A soft silicone fingertip has to feel a touch anywhere on its pad. The sensor is a rubber light guide, 3 mm square, that crosses inside the tip. A stiff part must gather the touch and pass it on to the guide.

Datum: centre of the fingertip's 9 mm round; x to the tip, z to the back.
- The guide crosses at x = 1.2, z = -0.85, along y, with its section turned by 45°.
- The pad is the surface below and ahead of the centre.
- The part is cast into the silicone, and no edge may show.
- In the mould it rests on one 1.3 mm pin at x = 4.5, y = 0 and lies between two more at y = ±4.
- It goes onto the finished guide by hand, before casting.

Touches are of a few newtons. Ten are needed a year.

A touch on soft rubber dies out within a few millimetres, so the part needs a broad face near the skin and a narrow path to the guide.

The face is a curved plate, 14 mm wide and 1.2 thick, with an outer radius of 8.25 mm. That leaves 0.75 mm of silicone over it. It covers 80° of the pad, from 5° to 85° below the finger's axis. A stem 2 mm wide runs from it at 45° straight to the guide, so a press on the pad squeezes the guide there.

A plate 8 mm wide that ran from 28° to 75° would miss part of the pad: up to 4.4 mm of skin ahead of it and 5 mm on each side would lie beyond its edges, and a light touch there can die out unfelt. Seen from below, this one leaves 0.8 mm ahead and at most 2 mm on each side. Its front corners are rounded in plan to 8.25 mm about the centre, so that they stay under the skin.

The stem ends in a clip, 2 mm long with 1 mm walls. Its mouth is 2.2 mm wide: the soft 3 mm guide is pushed through and cannot slip out while the silicone is poured.

Two through holes in the plate, at y = ±4, take the mould's outer pins and keep it central. They are 1.7 mm wide: printed PA12 strays by about 0.2 mm, so at the pins' own 1.3 mm the plate could jam. All three pins leave holes in the skin, where the plate shows: I ask the finger's designer to close them after casting with a drop of the same silicone. They are 1.3 mm wide, the middle one 0.9 mm deep and the outer two 2.8. With walls this small and ten pieces a year, I print it in PA12 powder.

The model, in build123d:

```python
"""Tip plate. About the centre of the fingertip's round: a curved plate on a stem, which clips over the apex of the bottom guide."""

from build123d import *

SOCKET_L = 12
DIGIT_R = 9
FREE = {"Long": 83, "Medium": 73, "Short": 62}  # what stands out of the palm
GUIDE_W = 3
GUIDES = {"top": (3.6, 4.05, 45, 22), "middle": (4.85, -0.7, 0, 23), "bottom": (6.9, -6.9, 0, 15.5)}
LOCATOR_D, LOCATOR_PLAY = 1.3, 0.4  # printed PA12 strays by 0.2
LOCATOR_TIP, TIP_PIN_Y = (4.5, -5), 4
CURL_R, CURL = 4, 45  # the bottom guide turns up into the tip
TIP_PLATE_R, TIP_PLATE_T, TIP_PLATE_W, TIP_PLATE_ARC, CLIP_W, CLIP_T = 8.25, 1.2, 14, (5, 85), 2, 1
CUT = Mode.SUBTRACT


def digit_length(size):
    return FREE[size] + SOCKET_L


def guide_turn(size, guide):
    """Where a guide's legs end and its half turn begins: x points round the turn's apex."""
    _, z, _, short = GUIDES[guide]
    start = Pos(digit_length(size) - short, 0, z)
    return start * Pos(0, 0, CURL_R) * Rot(0, -CURL, 0) * Pos(0, 0, -CURL_R) if guide == "bottom" else start


def pin_holes(*ys):
    """Right through the plate, with play round the pins of the mould's lower half."""
    with BuildPart() as holes:
        with Locations(*[(LOCATOR_TIP[0], y, LOCATOR_TIP[1]) for y in ys]):
            Cylinder((LOCATOR_D + LOCATOR_PLAY) / 2, DIGIT_R)
    return holes.part


filled = False

apex = Pos(DIGIT_R - digit_length("Long"), 0, 0) * guide_turn("Long", "bottom") * Pos(GUIDES["bottom"][0], 0, 0)
room = GUIDE_W + 0.3
with BuildPart() as plate:
    with BuildSketch(Plane(Rot(0, 90 - TIP_PLATE_ARC[0], 0))):
        with Locations((TIP_PLATE_R - TIP_PLATE_T / 2, 0)):
            Rectangle(TIP_PLATE_T, TIP_PLATE_W)
    revolve(axis=Axis((0, 0, 0), (0, -1, 0)), revolution_arc=TIP_PLATE_ARC[1] - TIP_PLATE_ARC[0])
    Cylinder(TIP_PLATE_R, 2 * DIGIT_R, mode=Mode.INTERSECT)  # keeps the front corners under the skin
    with BuildSketch(Plane(apex * Plane.XZ.location)):
        Rectangle(room + 2 * CLIP_T, GUIDE_W + 2 * CLIP_T)
        Rectangle(2, 6, align=(Align.CENTER, Align.MAX))
        if not filled:
            Rectangle(room, GUIDE_W, mode=CUT)
            Rectangle(2.2, GUIDE_W, align=(Align.CENTER, Align.MIN), mode=CUT)
    extrude(amount=CLIP_W / 2, both=True)
    add(pin_holes(-TIP_PIN_Y, TIP_PIN_Y), mode=CUT)

result = plate.part
```
